When a furnace door has swung 90 degrees on its two hinges, something other than the hinges must stop it. Taking the hinge axis at mid-height as datum, the fixed housing's side wall lies 7 mm to the left, with M5 threads 17 mm rearward and 30 mm above and below, the hinges leave 88 mm of height free between them, and the open door's flat side comes to rest 7 mm in front of the axis, running from 7 mm to beyond 100 mm to the right. On its way the door's rounded edge passes 9.2 mm from the axis; someone may then push the open door on with 22 N m, and 150 stops are needed a year.

The door's side ends up square to the housing's, so a plain angle can meet it: one leg screwed to the housing, the other standing out for the door to lie against. It is 4 mm S235, laser-cut, bent and powder coated.

The standing leg reaches 29 mm past the hinge axis, where 22 N m becomes 22,000 / 29 = 760 N. A leg reaching only half as far would double that. The worst section is the line through the two 5.5 mm screw holes: 760 x 34 = 25,800 N mm on (84 - 11) x 4² / 6 = 195 mm³ gives 132 MPa, a little over half the yield strength.

A height of 84 mm uses nearly all the room and leaves 2 mm to each hinge.

The bend has an outer radius of 8 mm. This keeps the corner within 7.1 mm of the hinge axis, clear of the door's edge at 9.2 mm; a square corner would reach 9.9 mm and catch it.

CAD program (CadQuery, mm):

```python
"""Door stop.

x = 0 lies on the housing's side wall, 7 mm left of the hinge axis, and x points right;
y points rearward from the hinge axis, and z up from mid-height.
"""

import cadquery as cq

CLEAR = {3: 3.4, 4: 4.5, 5: 5.5, 6: 6.6}
HALF_W = 270
SIDE = HALF_W / 2
FRONT_POST_Y = 17
HINGE_X = SIDE + 7
HINGE_W = 56
STOP_H, STOP_PITCH, STOP_T, STOP_REACH = 84, 60, 4, 36


def stop_holes():
    return [(FRONT_POST_Y, s * STOP_PITCH / 2) for s in (-1, 1)]


reach = HINGE_X - SIDE
radius = 2 * STOP_T  # outside of the bend

# The section of the folded sheet
stop = (
    cq.Workplane("XY")
    .moveTo(0, HINGE_W / 2)
    .lineTo(0, radius - reach)
    .tangentArcPoint((radius, -reach), relative=False)
    .lineTo(STOP_REACH, -reach)
    .lineTo(STOP_REACH, STOP_T - reach)
    .lineTo(radius, STOP_T - reach)
    .tangentArcPoint((STOP_T, radius - reach), relative=False)
    .lineTo(STOP_T, HINGE_W / 2)
    .close()
    .extrude(STOP_H / 2, both=True)
)

holes = (
    cq.Workplane("YZ")
    .pushPoints(stop_holes())
    .circle(CLEAR[5] / 2)
    .extrude(STOP_T, both=True)
)

result = stop.cut(holes)
```
